The driven carriage of a ball screw stage, 20,000 a year. It carries the customer's table and is also the screw's nut.

Heights z from the rail's base, y from mid-length:
- Rail: walls at ±24 mm, 21.5 mm high; floor at 8.2 mm with 8 mm coves. Rows of 4 mm balls at ±23.5, z 17; they return at ±15.5, z 17.
- Screw: axis z 24, diameter 15, right-hand lead 12; 3.175 mm balls on a 15.5 mm circle, 1.5 turns.
- Return tube: 4.5 mm; legs at (7.75, 5.4) and (−7.75, 24.6); top at z 40.5, under a 0.4 mm strap with M2.5 screws at (−3.2, 7.7) and (3.2, 22.3).
- End caps: 59 mm apart; 19.8 mm spigots, 1.8 mm long; 2.9 mm pegs at ±20, z 22; M3 screws at ±16, z 24.5.
- Table: z 48, M5 on 49 × 36 mm.
- Sensor flag: M3 in either side of the body, z 29, at y ±12 and ±26.5.
- Loads: 17 kN down at rest; 2.7 kN thrust at the table.

Hard races and a tough body call for 16MnCr5: forged, milled, bored and threaded soft, then carburised. The guide races are ground after that and the nut track is lapped.

Cutting the thread into the body avoids a separate nut. The return holes leave a radius of only 14.8 mm round the screw axis, too little for a nut and a seat. The circuit fills y 6 to 24, so the thread begins at −2 and the other half is a plain 20 mm bore, which also takes a cap's spigot.

The body is 46 mm wide, 1 mm clear of each wall, and spreads to 59 mm above the rail. The top is two raised pads with a valley at 41 mm between them. A window in the valley, 5 mm deep, sinks tube and strap below the table.

Thrust at the table tips the slider and loads its end balls most, so the last 5 mm of each race opens by 0.03 mm to let balls take load gradually.

The model, in build123d:

```python
"""Main slider."""

import math
from build123d import *

AXIS_Z = 24
EDGE = 0.4  # chamfer on handled edges
LEAD_IN = 0.5  # chamfer on bores and shaft ends
PITCH = {2.5: 0.45, 3: 0.5, 4: 0.7, 5: 0.8, 6: 1}  # ISO metric coarse
TAP_RUN = 3  # pitches drilled beyond a blind thread
TAP_MOUTH = 0.3  # chamfer on tapped and drilled holes
DRILL_POINT = 118
CONFORMITY = 0.54  # flank radius over ball diameter
FLANK_END = 60  # degrees from the bottom of a race; here its flank runs off along the tangent, which relieves the edge
RELIEF_W, RELIEF_DEPTH = 1.5, 2.6  # groove at the bottom of a guide race, from the ball's centre: the wheel runs out in it, and the cap's scoop dips into the rail's
RACE_ENTRY, CROWN = (0.3, 1), (0.03, 5)  # how much the ends of a race widen, and from how far in; only the sliders are crowned
RACE_PLAY = 0.005  # the balls are drawn at their nominal size; graded oversize balls take this up and give a light preload
GUIDE_BALL = 4
RACE_X, RACE_Z, RACE_R = 23.5, 17, GUIDE_BALL / 2 + RACE_PLAY
TURN_R, RETURN_D = 4, 4.4  # turn in the cap and return hole
RETURN_X = RACE_X - 2 * TURN_R
LEAD = 12  # right hand, one start; an ISO 3408-2 lead
NUT_BALL = 3.175
NUT_TURNS = 1.5
BALL_CIRCLE = 15.5
LEAD_ANGLE = math.atan(LEAD / (math.pi * BALL_CIRCLE))
REAM_RUN = 0.6
OPTION_THREAD = 5  # depth of the holes for covers, sensor rail and flag
BODY_L, BODY_W, TABLE_W, TABLE_Z = 59, 46, 59, 48
VALLEY_W, VALLEY_Z = 39, 41
WING_Z, WING_ROOT_Z, WING_R = 38, 34, 3.2
BELLY_X, BELLY_Z, BILGE_Z = 10, 8.8, 13.3
PAD_HOLES, PAD_THREAD = (49, 36), 7.5
FLANK_HOLES, FLANK_Z = (-26.5, -12, 12, 26.5), 29
NUT_BORE, NUT_START = 16, -2  # the thread begins near the middle of the body
PILOT_D, PILOT_L = 20, 2  # seat of the caps' spigots; the plain half of the bore has the same diameter
WINDOW_W, WINDOW_L, WINDOW_R, WINDOW_Y, WINDOW_Z = 20.5, 25, 2.6, 15, 36
STACK_X, STACK_Z, STACK_THREAD = 16, 24.5, 6
PEG_X, PEG_Z, PEG_HOLE, PEG_DEPTH = 20, 22, 3, 3  # two reamed holes in each end clock the cap
VALLEY_BEVEL_L = 34  # the chamfer across each end of the valley
TUBE_D = 4.5
TUBE_WALL = 0.4
LEG_X, LEG_Y = BALL_CIRCLE / 2, NUT_TURNS * LEAD / 2 + 0.6  # the balls climb on along the helix before they meet the upright legs
TUBE_SPAN, TUBE_ANGLE = 2 * math.hypot(LEG_X, LEG_Y), -math.degrees(math.atan2(LEG_Y, LEG_X))
TUBE_RISE = WINDOW_Z + TUBE_D / 2 - AXIS_Z
LEG_SEAT_D, LEG_SEAT, PASSAGE_D = 4.6, 5.1, TUBE_D - 2 * TUBE_WALL
BEND_SLOT_W, BEND_SLOT_L, BEND_SLOT_Z = 4.8, 4.2, 32.2
CLAMP_HOLE, CLAMP_THREAD = (3.7, -7.1), 2.5  # along and across the tube
SIDES = (1, -1)


def across(y):
    """The plane across the stage at y: x to the right, heights upward, its normal toward the drive end."""
    return Plane.XZ.offset(-y)


def both_sides(half):
    return [*half, *[(-x, z) for x, z in reversed(half)]]


def corners(sketch, points):
    return [v for v in sketch.vertices() if any(math.dist((abs(v.X), v.Y), p) < 0.01 for p in points)]


def turned(profile):
    """A solid of revolution about Z through the points (radius, z)."""
    with BuildPart() as solid:
        with BuildSketch(Plane.XZ):
            Polygon(*profile, align=None)
        revolve(axis=Axis.Z)
    return solid.part


def point_length(d):
    return d / 2 / math.tan(math.radians(DRILL_POINT / 2))


def tapped(d, depth):
    """A chamfered blind thread down from z = 0, with the drilled end below it."""
    core, end = d - PITCH[d], depth + TAP_RUN * PITCH[d]
    return turned([(0, 0), (d / 2 + TAP_MOUTH, 0), (d / 2, -TAP_MOUTH), (d / 2, -depth), (core / 2, -depth), (core / 2, -end), (0, -end - point_length(core))])


def through(d, depth, mouth=TAP_MOUTH):
    return turned([(0, 0), (d / 2 + mouth, 0), (d / 2, -mouth), (d / 2, -depth), (0, -depth)])


def reamed(d, depth):
    """A chamfered blind seat down from z = 0, which ends in the drill's point."""
    end = depth + REAM_RUN
    return turned([(0, 0), (d / 2 + TAP_MOUTH, 0), (d / 2, -TAP_MOUTH), (d / 2, -end), (0, -end - point_length(d))])


def holes(hole, outward, points):
    """Copies of a hole at points of a face that looks along outward."""
    return [Plane(origin=p, z_dir=outward).location * hole for p in points]


def arch(ball):
    """A gothic race about the ball's centre: the radius of a flank, the offset of its centre, and the depth of the apex."""
    flank = CONFORMITY * ball
    offset = (flank - ball / 2 - RACE_PLAY) / math.sqrt(2)
    return flank, offset, math.sqrt(flank**2 - offset**2) - offset


def race_section(ball, stretch=1.0):
    """The four flanks that two opposed races close round a ball."""
    flank, offset, apex = arch(ball)
    contact, edge = [Vector(flank, 0).rotate(Axis.Z, angle) - (offset, offset) for angle in (45, FLANK_END)]
    mouth = edge.Y + edge.X / math.tan(math.radians(FLANK_END))
    with BuildSketch() as section:
        with BuildLine():
            for u, v in ((1, stretch), (-1, stretch), (-1, -stretch), (1, -stretch)):
                ThreePointArc((u * apex, 0), (u * contact.X, v * contact.Y), (u * edge.X, v * edge.Y))
                Line((u * edge.X, v * edge.Y), (0, v * mouth))
        make_face()
    return section.sketch


def guide_section():
    race = race_section(GUIDE_BALL)
    with BuildSketch() as section:
        add(race)
        Rectangle(2 * RELIEF_DEPTH, RELIEF_W)
    return section.sketch


def race_entry(wider, length):
    """A cone that opens the end of a guide race, down from z = 0."""
    return turned([(0, 0), (RACE_R + wider, 0), (RACE_R - wider / 2, -1.5 * length), (0, -1.5 * length)])


def thread_turn():
    """One turn of the ball track about Z, rising from +X at z = 0."""
    section = Plane.XZ * Pos(BALL_CIRCLE / 2, 0) * race_section(NUT_BALL, 1 / math.cos(LEAD_ANGLE))
    with BuildPart() as turn:
        with BuildLine() as path:
            Helix(LEAD, LEAD, BALL_CIRCLE / 2)
        sweep(section, path.line, is_frenet=True)
    return turn.part


def slider_section():
    race = guide_section()
    flank, wing, valley = BODY_W / 2, TABLE_W / 2, VALLEY_W / 2
    with BuildSketch() as section:
        Polygon(*both_sides([
            (BELLY_X, BELLY_Z), (flank, BILGE_Z), (flank, WING_ROOT_Z), (wing, WING_Z), (wing, TABLE_Z - EDGE), (wing - EDGE, TABLE_Z),
            (valley + EDGE, TABLE_Z), (valley, TABLE_Z - EDGE), (valley, VALLEY_Z)]), align=None)
        fillet(corners(section, [(flank, WING_ROOT_Z)]), WING_R)
        fillet(corners(section, [(valley, VALLEY_Z)]), LEAD_IN)
        with Locations(*[(s * RACE_X, RACE_Z) for s in SIDES]):
            add(race, mode=Mode.SUBTRACT)
    return section.sketch


def slider_blank():
    """The body before the nut is cut into it: section, crowned races, return holes, peg holes and tapped holes. The origin lies under its middle."""
    section = slider_section()
    with BuildPart() as body:
        with BuildSketch(across(0)):
            add(section)
        extrude(amount=BODY_L / 2, both=True)
        chamfer(body.edges().filter_by(Axis.X).group_by(Axis.Z)[-1], EDGE)
        with BuildSketch(Plane.XY.offset(VALLEY_Z)), GridLocations(0, BODY_L + 2 * LEAD_IN, 1, 2):
            SlotCenterToCenter(VALLEY_BEVEL_L, 2 * (LEAD_IN + EDGE))
        extrude(amount=-LEAD_IN, taper=45, mode=Mode.SUBTRACT)
        add(holes(tapped(5, PAD_THREAD), (0, 0, 1), [(s * PAD_HOLES[0] / 2, t * PAD_HOLES[1] / 2, TABLE_Z) for s in SIDES for t in SIDES]), mode=Mode.SUBTRACT)
        for s in SIDES:
            add(holes(tapped(3, OPTION_THREAD), (s, 0, 0), [(s * BODY_W / 2, y, FLANK_Z) for y in FLANK_HOLES]), mode=Mode.SUBTRACT)
            add(holes(tapped(3, STACK_THREAD), (0, s, 0), [(t * STACK_X, s * BODY_L / 2, STACK_Z) for t in SIDES]), mode=Mode.SUBTRACT)
            add(holes(through(RETURN_D, BODY_L / 2), (0, s, 0), [(t * RETURN_X, s * BODY_L / 2, RACE_Z) for t in SIDES]), mode=Mode.SUBTRACT)
            add(holes(reamed(PEG_HOLE, PEG_DEPTH), (0, s, 0), [(t * PEG_X, s * BODY_L / 2, PEG_Z) for t in SIDES]), mode=Mode.SUBTRACT)
            for entry in (RACE_ENTRY, CROWN):
                add(holes(race_entry(*entry), (0, s, 0), [(t * RACE_X, s * BODY_L / 2, RACE_Z) for t in SIDES]), mode=Mode.SUBTRACT)
    return body.part


def in_window(along, beside):
    """The slider's (x, y) of a point given along and across the return tube."""
    p = Vector(along, beside).rotate(Axis.Z, TUBE_ANGLE)
    return p.X, p.Y + WINDOW_Y


LEGS = [in_window(s * TUBE_SPAN / 2, 0) for s in SIDES]
CLAMP_SCREWS = [in_window(s * CLAMP_HOLE[0], s * CLAMP_HOLE[1]) for s in SIDES]
BEND_SLOTS = [in_window(s * (TUBE_SPAN - BEND_SLOT_L) / 2, 0) for s in SIDES]
CIRCUIT_Y = WINDOW_Y - NUT_TURNS * LEAD / 2  # the balls enter the thread here, on the +x side

blank, turn = slider_blank(), thread_turn()
first = NUT_START - LEAD / 4
with BuildPart() as body:
    add(blank)
    add(holes(through(PILOT_D, BODY_L / 2 + NUT_START, LEAD_IN), (0, -1, 0), [(0, -BODY_L / 2, AXIS_Z)]), mode=Mode.SUBTRACT)
    add(holes(through(PILOT_D, PILOT_L, LEAD_IN), (0, 1, 0), [(0, BODY_L / 2, AXIS_Z)]), mode=Mode.SUBTRACT)
    with Locations((0, 0, AXIS_Z)):
        Cylinder(NUT_BORE / 2, BODY_L, rotation=(90, 0, 0), mode=Mode.SUBTRACT)
    with Locations(*[Pos(0, first + k * LEAD, AXIS_Z) * Rot(-90, 0, 360 * (first - CIRCUIT_Y) / LEAD) for k in range(math.ceil((BODY_L / 2 - first) / LEAD))]):
        add(turn, mode=Mode.SUBTRACT)
    with BuildSketch(Plane.XY.offset(WINDOW_Z)), Locations((0, WINDOW_Y)):
        RectangleRounded(WINDOW_W, WINDOW_L, WINDOW_R)
    extrude(amount=VALLEY_Z - WINDOW_Z, mode=Mode.SUBTRACT)
    chamfer(body.faces().filter_by(Plane.XY).filter_by_position(Axis.Z, VALLEY_Z - 0.01, VALLEY_Z + 0.01)[0].inner_wires()[0].edges(), EDGE)
    with BuildSketch(Plane.XY.offset(BEND_SLOT_Z)), Locations(*BEND_SLOTS):
        SlotCenterToCenter(BEND_SLOT_L, BEND_SLOT_W, rotation=TUBE_ANGLE)
    extrude(amount=WINDOW_Z - BEND_SLOT_Z, mode=Mode.SUBTRACT)
    passage = turned([(0, 0), (PASSAGE_D / 2, 0), (PASSAGE_D / 2, LEG_SEAT), (LEG_SEAT_D / 2, LEG_SEAT), (LEG_SEAT_D / 2, TUBE_RISE), (0, TUBE_RISE)])
    with Locations(*[(x, y, AXIS_Z) for x, y in LEGS]):
        add(passage, mode=Mode.SUBTRACT)
    with Locations(*[(x, y, WINDOW_Z) for x, y in CLAMP_SCREWS]):
        Hole(CLAMP_THREAD / 2, WINDOW_Z - AXIS_Z)

result = body.part
```
